- Carries a soft tyre on a small gearmotor's shaft; indoor robot, 2 a year.
- Datum: the wheel's middle plane on the shaft axis, + outward; mm.
- Shaft: 3 across, 2.5 over its flat, from the gearbox face at −4.5 to +5.5. A bush of radius 2 stands out to −3.8.
- The motor's housing fills radius 9.4 inboard of −4.5. Nothing may reach further in than −10.
- Tyre inside: channel of radius 17.35 at the middle, 16.4 at ±4.1; beads of radius 13.3 from there to ±5.6. Twelve ribs a side, 3.6 wide, from radius 15 outward, starting at ±0.9; the two rows are half a pitch apart.
- Loads: 2 N radial, 0.16 N·m at stall.
- Fitted and removed by hand, with 30 N at most along the shaft.
- Twelve marks a turn, facing the motor at radius 12, for a later optical sensor.

The hub must drive through the shaft's flat, yet go on with little force. A tight printed bore would do neither reliably, so the two jobs are split. The D bore has 0.15 mm of play and its flat takes the torque. At the inner end the boss is slit into two sprung jaws, whose pads stand 0.24 mm closer than the shaft is thick. They hold the wheel endways and seat it on the flat; I estimate 19 N to push it on, to be tested.

The boss runs from −3.6 to +5.7, clear of the bush by 0.2 mm and over the shaft's tip. The rim's inside radius is 10.8 mm, which leaves 1.4 mm round the motor's housing.

A 1.4 mm flange of radius 17.5 fills the tyre's channel. Twelve tapered lugs a side, 3.8 mm wide at the root, stand between the tyre's ribs and drive them. Twelve teeth on the inner face are the sensor's marks.

It is printed in PA12 with its axis upright, so that bore and rim come out round.

CAD program (CadQuery, mm):

```python
"""Hub."""

import cadquery as cq

HUB_R, HUB_INNER_R, HUB_BAND_R = 17.5, 10.8, 13.4
HUB_W, RIM_W, HUB_LIP = 13.4, 8.2, 1.9
HUB_FLANGE, HUB_LUG_W = 1.4, 3.8
HUB_TEETH, HUB_TOOTH_W = 12, 3
WEB_Z, WEB_T = 1.2, 2
BOSS_R, BOSS_IN, BOSS_OUT = 3.6, 3.6, 5.7
SLIT_W, SLIT_R = 1.2, 7.7
HUB_PLAY = 0.15  # the D bore takes the shaft freely; its flat lies on the shaft's and carries the torque
JAW_BACK, JAW_RUNOUT = 2.5, 1.2  # the slit runs right across the inner boss and leaves two sprung jaws, with flat backs
JAW_GRIP, GRIP_TURN = 0.24, 15  # their pads stand this much closer than the shaft is thick, and are turned so that they seat it on the flat
GRIP_W, GRIP_LEAD, GRIP_RAMP, GRIP_TAIL = 2, 0.3, 0.7, 2
SHAFT_D = 3
SHAFT_FLAT = 2.5


def d_bore(more):
    """The section of the 3 mm D shaft, larger by so much on its diameter."""
    flat = SHAFT_D / 2 - SHAFT_FLAT - more / 2
    return (
        cq.Sketch()
        .circle((SHAFT_D + more) / 2)
        .push([(0, flat - SHAFT_D / 2)])
        .rect(2 * SHAFT_D, SHAFT_D, mode="s")
        .reset()
        .clean()
    )


rim = RIM_W / 2
face, teeth, web_top = rim + HUB_LIP, HUB_W - RIM_W - HUB_LIP, WEB_Z + WEB_T
section = (
    cq.Sketch()
    .polygon([
        (0, -BOSS_IN), (BOSS_R - 0.2, -BOSS_IN), (BOSS_R + 0.2, WEB_Z), (HUB_INNER_R, WEB_Z), (HUB_INNER_R, -rim),
        (HUB_BAND_R, -rim), (HUB_BAND_R, -HUB_FLANGE / 2), (HUB_R, -HUB_FLANGE / 2), (HUB_R, HUB_FLANGE / 2), (HUB_BAND_R, HUB_FLANGE / 2),
        (HUB_BAND_R, rim), (HUB_BAND_R - 0.25, face), (HUB_INNER_R, face), (HUB_INNER_R - 0.4, web_top),
        (BOSS_R + 0.6, web_top), (BOSS_R - 0.2, BOSS_OUT), (0, BOSS_OUT), (0, -BOSS_IN)])
    .vertices(cq.selectors.BoxSelector((0, WEB_Z - 0.1, -1), (HUB_R, web_top + 0.1, 1)))
    .fillet(WEB_T / 3)
)
hub = cq.Workplane("XZ").placeSketch(section).revolve(360, (0, 0, 0), (0, 1, 0))

# Lugs on both sides of the flange, staggered, which drive the tyre's ribs
for side, start in ((-1, 0), (1, 180 / HUB_TEETH)):
    lug = (
        cq.Workplane("XY", origin=(0, 0, side * HUB_FLANGE / 2))
        .moveTo(HUB_BAND_R - 0.8, 0)
        .rect(HUB_R - 0.15 - HUB_BAND_R + 0.8, HUB_LUG_W, centered=(False, True))
        .workplane(offset=side * (rim - HUB_FLANGE / 2))
        .moveTo(HUB_BAND_R - 0.8, 0)
        .rect(HUB_R - 1.2 - HUB_BAND_R + 0.8, HUB_LUG_W - 0.4, centered=(False, True))
        .loft()
    )
    for i in range(HUB_TEETH):
        hub = hub.union(lug.rotate((0, 0, 0), (0, 0, 1), start + i * 360 / HUB_TEETH))

# Teeth for a reflective encoder
hub = hub.union(
    cq.Workplane("XY", origin=(0, 0, -rim))
    .polarArray((HUB_INNER_R + HUB_BAND_R) / 2 - 0.1, 0, 360, HUB_TEETH)
    .rect(HUB_BAND_R - HUB_INNER_R - 0.4, HUB_TOOTH_W)
    .extrude(-teeth)
)

# D bore for the 3 mm motor shaft, with a lead-in and a slit
bore = (
    cq.Workplane("XY")
    .placeSketch(*[
        d_bore(more).moved(cq.Location((0, HUB_PLAY / 2, z)))
        for z, more in ((-BOSS_IN, 0.8), (0.5 - BOSS_IN, HUB_PLAY), (BOSS_OUT, HUB_PLAY))])
    .loft(ruled=True)
)
slit = cq.Workplane("XY").rect(SLIT_W, SLIT_R, centered=(True, False)).extrude(HUB_W, both=True)
hub = hub.cut(bore).cut(slit)

# Two jaws hold the wheel on the shaft, and let it be pushed on without straining the gearbox
crest, crest_z, reach = (SHAFT_D - JAW_GRIP) / 2, GRIP_LEAD + GRIP_RAMP - BOSS_IN, JAW_BACK + 2 * JAW_RUNOUT
pad = (
    cq.Workplane("XZ")
    .polyline([(JAW_BACK, -BOSS_IN), (SHAFT_D / 2 + GRIP_LEAD, -BOSS_IN), (SHAFT_D / 2, GRIP_LEAD - BOSS_IN), (crest, crest_z), (JAW_BACK, crest_z + GRIP_TAIL)])
    .close()
    .extrude(GRIP_W / 2, both=True)
)
for turn in (GRIP_TURN, 180 - GRIP_TURN):
    hub = hub.union(pad.rotate((0, 0, 0), (0, 0, 1), turn))
jaw_slit = (
    cq.Workplane("XZ")
    .moveTo(0, WEB_Z - BOSS_IN)
    .slot2D(2 * BOSS_IN, SLIT_W, 90)
    .extrude(reach, both=True)
)
jaw_back = (
    cq.Workplane("XZ")
    .polyline([(JAW_BACK, -BOSS_IN), (JAW_BACK, WEB_Z - JAW_RUNOUT), (reach, WEB_Z), (reach, -BOSS_IN)])
    .close()
    .extrude(reach, both=True)
)
hub = hub.cut(jaw_slit).cut(jaw_back).cut(jaw_back.mirror("YZ"))

result = hub
```
